Dusty air passes from a removable litter container up through an opening in the steel deck above it. The opening is 380 × 265 mm with 15 mm corner radii, and the container's flat lid stops 25 mm below the deck's underside. A soft foam frame, 25 mm thick when free, has to seal that gap and wants a squeeze of about a quarter. Design the piece between deck and foam. A cross bar under the deck has its front face 25 mm behind the opening's rear edge; the other sides are free. Suction and the foam's pressure are the only loads, in damp dust. 200 a year.

Foam 25 mm thick in a 25 mm gap would only just touch the lid, so the piece has to take up part of the height. A flat ring 6.35 mm thick leaves 18.65 mm and squeezes the foam by a quarter.

I laser-cut it from S235 plate and weld it under the deck, where it also stiffens the edge of a large hole. The inside repeats the opening, with the same 15 mm radii, so no ledge gathers dust in the air stream. The border is 22 mm wide all round: at the rear that stays 3 mm clear of the cross bar, and it gives the foam a broad face for its glue. The outer corners have 20 mm radii. It is powder coated together with the deck. The welds run along the front and both sides only: the 3 mm gap at the rear is too narrow for a torch. The foam presses the ring against the deck, so three sides hold it, but the rear joint would let in air and damp. So I fill that gap with polyurethane sealant, level with the ring's underside and round both rear corners to the ends of the side welds. It goes in after coating, because the oven would spoil it, and before the foam is glued on.

The part in build123d (millimetres):

```python
"""Duct collar. z = 0 is the deck's underside and the ring hangs below it; y runs forward, with the opening's rear edge at y = -375."""

from build123d import *

T6 = 6.35
CUT = Mode.SUBTRACT
DUCT = (190, -375, -110)


def contour(*points):
    """A polygon; a corner given as (u, v, r) is rounded."""
    face = Face(Wire.make_polygon([p[:2] for p in points]))
    for u, v, r in (p for p in points if len(p) == 3):
        face = face.fillet_2d(r, [face.vertices().sort_by_distance((u, v, 0))[0]])
    return face if face.normal_at().Z > 0 else -face


def pane(u0, u1, v0, v1, r=0):
    return contour(*((u, v, r) if r else (u, v) for u, v in ((u0, v0), (u1, v0), (u1, v1), (u0, v1))))


thickness = T6

with BuildPart() as part:
    with BuildSketch():
        add(pane(-DUCT[0] - 22, DUCT[0] + 22, DUCT[1] - 22, DUCT[2] + 22, 20))  # welded at the front and sides; the 3 mm behind it is filled with sealant after coating
        add(pane(-DUCT[0], *DUCT, 15), mode=CUT)
    extrude(amount=-thickness)

result = part.part
```
